- The cap covers a vacuum vessel's relief valve, backs its spring and lets the released gas out. Datum: the rear face of the valve seat; distances run outward along its axis.
- Seat: a 38 mm collar up to 4 mm, then a male M33 × 1 thread up to 13 mm. Its bore is 14 mm.
- Poppet: 23 mm across. Its back moves from 17 to 21 mm.
- Spring: 9 mm outside, bearing on the cap at 30 mm with up to 4.6 N.
- Guide bush for the poppet's stem: its shoulder rests at 30 mm, and its 6.025 mm spigot is 4 mm long.
- A knob on the stem has its underside at 35 mm when the valve is shut.
- The openings must pass more than the seat's bore does. Gas: nitrogen with water and process vapours, up to 70 °C.
- The cap comes off to renew the poppet's seal. 300 a year.

The poppet only closes squarely if its guide is in line with the seat. So the M33 × 1 thread and the 6 mm hole for the bush are cut from the same end of the bar. Passivated 304 stands the damp gas.

The cap is 38 mm across, like the seat's collar, and 30 mm long. Its thread runs 2 mm past the seat's end, so the cap lands on the collar before the thread runs out. Beyond it a 32 mm bore leaves 4.5 mm around the poppet.

The end wall is 4 mm thick, as long as the bush's spigot, and stops 1 mm short of the knob. Four 8 mm vents give 201 mm², against 154 in the seat's bore. They lie on a 21 mm circle, which leaves a 2 mm land between them and the spring.

Four blind holes, 2 mm wide and 2 mm deep, take a pin spanner for removal. Vents and spanner holes are drilled on the mill, then the cap is tumbled.

The model, in FreeCAD:

```python
"""Relief cap."""

from math import cos, radians, sin

import FreeCAD as App
import Part
from FreeCAD import Vector

RELIEF_D = 38
RELIEF_L = 34
RELIEF_COLLAR = 4
RELIEF_END = 4
RELIEF_THREAD = (33, 1)
SEAT_H = 13
VENT_D, VENT_PCD, PEG_D, PEG_PCD, PEG_DEPTH = 8, 21, 2, 32, 2
GUIDE_SEAT = 6


def circle(pcd, angles):
    return [(pcd / 2 * cos(radians(a)), pcd / 2 * sin(radians(a))) for a in angles]


SQUARE = range(0, 360, 90)
DIAGONAL = range(45, 360, 90)
VENT_AT, PEG_AT = circle(VENT_PCD, SQUARE), circle(PEG_PCD, DIAGONAL)


def disc(d, z0, z1, x=0, y=0):
    return Part.makeCylinder(d / 2, z1 - z0, Vector(x, y, z0))


def bore(part, d, z0, z1, at=((0, 0),)):
    return part.cut([disc(d, z0, z1, x, y) for x, y in at])


def bevel(part, size, *rims):
    """Chamfers the round edges given as (diameter, z)."""
    edges = [e for e in part.Edges if isinstance(e.Curve, Part.Circle) for d, z in rims
             if abs(e.Curve.Radius - d / 2) + (e.Curve.Center - Vector(0, 0, z)).Length < 0.001]
    return part.makeChamfer(size, edges)


cap = disc(RELIEF_D, RELIEF_COLLAR, RELIEF_L)
cap = bore(cap, RELIEF_THREAD[0] - RELIEF_THREAD[1], 0, RELIEF_L - RELIEF_END)
cap = bore(cap, RELIEF_THREAD[0], 0, SEAT_H + 2)
cap = bore(cap, GUIDE_SEAT, 0, RELIEF_L)
cap = bevel(cap, 0.7, (RELIEF_D, RELIEF_L))
cap = bore(cap, VENT_D, RELIEF_L - RELIEF_END, RELIEF_L, VENT_AT)
cap = bore(cap, PEG_D, RELIEF_L - PEG_DEPTH, RELIEF_L, PEG_AT)

result = cap
Part.show(result)
```
